The position sensor in a servo is turned by the output gear, and this small piece joins them without play. Measure from the shoulder of the sensor's shaft, z = 0. A flat tab rises from it to z 1.6, 2.6 long and 1.2 thick. The gear has a through hole on the same axis: a hexagon 4.5 across flats, with two opposite corners cut off at 4.0 and all corners rounded 0.6. The tab's length lies at right angles to the line through the two cut corners.

Another part fills the hole above z 1.85. The load is only the sensor's friction, but any looseness shows up directly as position error. The axes may be slightly offset along the tab. Grease is present. We need 20,000 a year.

Zero play at almost no load calls for a slightly elastic piece, so it is moulded in acetal, which also stands the grease.

Outside it follows the gear's hole, 0.04 larger, and is pressed in. The cut corners let it enter only with its slot in line with the tab. The slot is 1.15 wide for the 1.2 tab, so it grips by 0.05. Its length is 2.9, leaving 0.3 for offset along the tab.

It is 1.7 long, which fits under the part above. The slot's lower mouth and the upper outer edge are chamfered 0.3, as tab and hole are entered from those ends. One side stands 0.5 back from the hole's wall, so that the gate's vestige there can't push the piece off centre; the other flats still key it.

The model, in build123d:

```python
"""Coupler. z = 0 at its underside, which stands 0.1 above the shoulder of the sensor's shaft."""

from build123d import *

LEAD_IN = 0.3
HEX_AF = 4.5
HEX_NARROW, HEX_R = 4, 0.6  # two of its corners are cut off, so that the coupler goes in only with its slot in line with the tab
COUPLER_L = 1.7
COUPLER_FLOAT, COUPLER_GRIP = 0.3, 0.05  # its slot is longer than the potentiometer's tab, and narrower
GATE_ROOM = 0.5  # one side of the coupler stands back from the wheel, for its gate's vestige
PLASTIC_PRESS = 0.04
POT_TAB = (2.6, 1.2)


def output_key(press=0):
    """The output wheel's broached hole, or so much larger what is pressed into it."""
    with BuildSketch(mode=Mode.PRIVATE) as key:
        RegularPolygon((HEX_AF + press) / 2, 6, major_radius=False, rotation=30)
        Rectangle(2 * HEX_AF, HEX_NARROW + press, mode=Mode.INTERSECT)
        fillet(key.vertices(), HEX_R + press / 2)
    return key.sketch


with BuildPart() as coupler:
    with BuildSketch():
        add(output_key(PLASTIC_PRESS))
        Rectangle(POT_TAB[0] + COUPLER_FLOAT, POT_TAB[1] - COUPLER_GRIP, mode=Mode.SUBTRACT)
    extrude(amount=COUPLER_L)
    chamfer(coupler.faces().sort_by(Axis.Z)[-1].outer_wire().edges(), LEAD_IN)
    chamfer(coupler.faces().sort_by(Axis.Z)[0].inner_wires()[0].edges(), LEAD_IN)
    split(bisect_by=Plane.ZX.offset(HEX_NARROW / 2 - GATE_ROOM), keep=Keep.BOTTOM)

result = coupler.part
```
